In the key panel of a laboratory instrument, this part lets the user read a lit display and holds a 0.2 mm cover film at the right height above four switches. It lies on a metal plate of 294 × 107 mm with 1.5 mm corners; from the plate's middle, x to the right and y up, the display shows through a plate opening of 95 × 18 mm at (-26.5, 19), where the film is cut away, and switch buttons ending 1 mm above the plate stand at (-66, 1.5), (-66, -13.5), (110, -12.5) and (110, -35.5). On the film over the first two buttons sit key pads of 19 × 11 mm, over the others pads of 25 × 14 mm, all of soft rubber 0.5 mm thick with 1.5 mm corners, and each must sink 0.25 mm under 3 N; spills and 70% ethanol reach the display area, and 800 are needed a year.

Window and spacer can be one piece if the sheet is clear and covers the whole plate. A separate pane would have an edge of its own beside the display, where spills could creep in. Here the sheet runs on unbroken under the film's cut-out.

I use clear PET, which stands up to water and ethanol, cut on a steel-rule die. It is 1 mm thick because the switch buttons end 1 mm above the plate: the film then just touches them. A thicker sheet would leave lost travel, and a thinner one would let the buttons lift the film.

Each key has an opening 1 mm larger than its pad all round, 21 × 13 mm or 27 × 16 mm, so that the pad sinks with the film and does not land on the sheet. The soft pad dishes with the film across the whole opening; a stiff one would leave only the 1 mm rim to bend, which takes about 6 N for each millimetre of its length. Corners of 2.5 mm keep that 1 mm constant round the pad's 1.5 mm corners. The two left keys are 15 mm apart, which leaves a web of 2 mm between their openings, twice the sheet's thickness.

The part in CadQuery (millimetres):

```python
"""Display window. The metal plate's middle is at x = 258, y = 64.5, and its upper face at z = 0."""

import cadquery as cq

KEYPAD = (294, 107)
KEYPAD_AT = (258, 64.5)
ARROW_KEY, WIDE_KEY = (19, 11), (25, 14)
KEYS = {"up": (192, 66), "down": (192, 51), "drawer": (368, 52), "read": (368, 29)}
KEY_PLACES = list(KEYS.values())
KEY_SIZES = (ARROW_KEY, ARROW_KEY, WIDE_KEY, WIDE_KEY)
KEY_RIM = 1
PANE_T = 1


def block(size, middle, height, r):
    """A plate standing on z = 0, with upright corners of radius r."""
    return (
        cq.Workplane("XY")
        .box(size[0], size[1], height, centered=(True, True, False))
        .edges("|Z")
        .fillet(r)
        .translate((middle[0], middle[1], 0))
    )


pane = block(KEYPAD, KEYPAD_AT, PANE_T, 1.5)
for place, (w, h) in zip(KEY_PLACES, KEY_SIZES):
    pane = pane.cut(block((w + 2 * KEY_RIM, h + 2 * KEY_RIM), place, PANE_T, 2.5))

result = pane
```
